Each module hands its 48 V output to the shelf through two flat contacts, 40,000 a year, and each carries 120 A. The contact stands on edge on a 2 mm circuit board. Distances run rearward from the first of its four solder holes, and heights from the board's top face.

The holes are 4.3 mm wide at 6.5 mm pitch, and a copper bar up to 2 mm thick lies under the board on the same holes. The shelf's spring clip takes a blade 2 mm thick and 20 mm high, centred 12 mm above the board, whose tip stands at 39 mm. On the way, between 25.5 and 27.5 mm, the contact passes a plastic slot 3 mm wide and 21 mm high, also centred at 12 mm. The module is plugged in blind.

The clip fixes the section at 2 x 20 mm. In copper that is 40 mm², or 3 A/mm² at 120 A, so a plain blank from 2 mm strip is enough, with no bends or joints.

Four legs, each 3.5 mm wide, fit the round holes with a diagonal of 4.03 mm. Together they have 28 mm², or 4.3 A/mm². They reach 4.5 mm below the board's top face, so they stand 0.5 mm out of a 2 mm bar for soldering. The foot rests on the board and ends 2 mm before the plastic slot, where the tongue steps up by 2 mm to pass through.

A square tip could stub on the clip's fingers. A second die coins both faces at 15 degrees, down to 0.8 mm at the tip, and the tip's corners are cut back in height too. Tumbling takes the burrs off, and tin protects the contact faces.

The part in OpenSCAD (millimetres):

```openscad
// DC blade. x is the depth behind the module's front face, with the first solder hole at x = 337; y is the height above the board's top face.

$fn = 96;

BOARD_T = 2;
LEAD_OUT = 2.5;
BLADE_TIP = 376;
BLADE_T = 2;
BLADE_W = 20;
BLADE_RISE = 2;
BLADE_LEGS = [for (k = [0:3]) 337 + 6.5 * k];
BEVEL_H = 0.6;  // coined on both faces of a blade's tip
BEVEL_ANGLE = 15;
BEVEL_START = BLADE_TIP - BEVEL_H / tan(BEVEL_ANGLE);
eps = 0.01;

function unit(v) = v / norm(v);

// The arc of radius r that rounds corner p between its neighbours a and b.
function corner_arc(a, p, b, r) =
    let (
        u = unit(a - p),
        v = unit(b - p),
        half = acos(u * v) / 2,
        centre = p + unit(u + v) * r / sin(half),
        from = p + u * r / tan(half) - centre,
        start = atan2(from.y, from.x),
        turn = sign(cross(v, u)) * (180 - 2 * half),
        steps = ceil($fn * abs(turn) / 360)
    )
    [for (i = [0:steps]) centre + r * [cos(start + turn * i / steps), sin(start + turn * i / steps)]];

// A plate from corners [x, y, radius].
module rounded(corners, thickness) {
    n = len(corners);
    points = [for (c = corners) [c[0], c[1]]];
    linear_extrude(thickness)
        polygon([
            for (i = [0:n - 1])
                each corner_arc(points[(i + n - 1) % n], points[i], points[(i + 1) % n], corners[i][2])
        ]);
}

// Corners with their radii, in depth and height above the board: four legs, and a tongue with a lead-in.
function blade_outline() =
    let (
        top = BLADE_RISE + BLADE_W,
        foot = -BOARD_T - LEAD_OUT,
        start = BLADE_LEGS[0] - 4,
        end = BLADE_LEGS[len(BLADE_LEGS) - 1] + 4
    )
    [
        [start, 0, 1],
        for (y = BLADE_LEGS)
            each [[y - 1.75, 0, 0.2], [y - 1.75, foot, 0.6], [y + 1.75, foot, 0.6], [y + 1.75, 0, 0.2]],
        [end, 0, 0.8],
        [end, BLADE_RISE, 1],
        [BLADE_TIP - 3, BLADE_RISE, 2],
        [BLADE_TIP, BLADE_RISE + 2, 2],
        [BLADE_TIP, top - 2, 2],
        [BLADE_TIP - 3, top, 2],
        [start + 14, top, 5],
        [start, 8, 3]
    ];

module bevel() {
    rotate([90, 0, 0])
        linear_extrude(4 * BLADE_W, center = true)
            polygon([
                [BEVEL_START - eps / tan(BEVEL_ANGLE), -eps],
                [BLADE_TIP + eps, -eps],
                [BLADE_TIP + eps, BEVEL_H + eps * tan(BEVEL_ANGLE)]
            ]);
}

// bevels that part the clip's fingers
module bevels() {
    bevel();
    translate([0, 0, BLADE_T]) mirror([0, 0, 1]) bevel();
}

difference() {
    rounded(blade_outline(), BLADE_T);
    bevels();
}
```
